Shows a robot's state as a lit circle round its start button. Heights are from the cover's upper face, on the button's axis.
- The cover has a hole of 21.0 here. Lamps shine up through it from a board 8.8 mm below.
- A cap closes the top: underside at 4.9, outer face at 6.7, hole 21.6. The ring should end flush with it and must not come out.
- The button is 19 across at its lower end, narrows to 18.8 at the top, and moves 0.25 mm. Near its lower end, from 1.2 to 3.0, it has a rim of 20.2. The ring must keep it from falling out.
- A leather strap round the ring has a hole of 24.2.
- Finger pressure, splash water and cleaner. One per robot, 30,000 a year.

Three things meet in a gap little more than 1 mm wide: light, the button's guide and the button's retention. Polycarbonate passes the light and is tough enough for so thin a wall, and it is injection moulded in one piece.

The visible neck is 21.4 outside and 19.3 inside, which leaves about 0.25 mm round the tapered button. Below the cap the ring steps out to a foot 23.6 across. The 1 mm step at height 4.9 lies under the cap's roof, so the cap holds the ring down without screws or glue, and the foot still passes inside the strap's hole.

Inside, the lower part opens to about 21 mm, as wide as the cover's hole, and makes room for the button's rim. The bore narrows between 3.5 and 3.9. That ledge sits at least 0.5 above the rim: the button moves freely but cannot leave.

CAD program (build123d, mm):

```python
"""Light ring."""

from build123d import *

WALL = 2  # of the robot's mouldings
BUMPER_TOP = 66
COVER_Z = BUMPER_TOP + 0.3
CHANNEL_Z = COVER_Z + WALL
CAP_TOP = 75
CAP_WALL = 1.8
BUTTON_D = 19
RING_D = 21.4


def outline(corners, r=0, grow=0):
    """A polygon; a corner's third number is its own radius."""
    clockwise = sum((b[0] - a[0]) * (b[1] + a[1]) for a, b in zip(corners, corners[1:] + corners[:1])) > 0
    with BuildSketch() as flat:
        Polygon(*[c[:2] for c in corners[::-1 if clockwise else 1]], align=None)
        for corner in corners:
            if radius := corner[2] if len(corner) > 2 else r:
                fillet(flat.vertices().sort_by_distance((*corner[:2], 0))[0], radius)
        if grow:
            offset(amount=grow)
    return flat.sketch


def lathed(profile, place=Location()):
    """A profile of (radius, z) revolved about z."""
    with BuildPart() as solid:
        revolve(Plane.XZ * outline(profile), Axis.Z)
    return place * solid.part


inner, high, step = BUTTON_D / 2 + 0.15, CAP_TOP - CHANNEL_Z, CAP_TOP - CAP_WALL - CHANNEL_Z
with BuildPart() as ring:
    add(lathed([(inner + 0.05, step - 1), (inner + 0.85, step - 1.4), (inner + 0.9, 0), (RING_D / 2 + 1.1, 0), (RING_D / 2 + 1, step), (RING_D / 2, step), (RING_D / 2, high), (inner, high)]))

result = ring.part
```
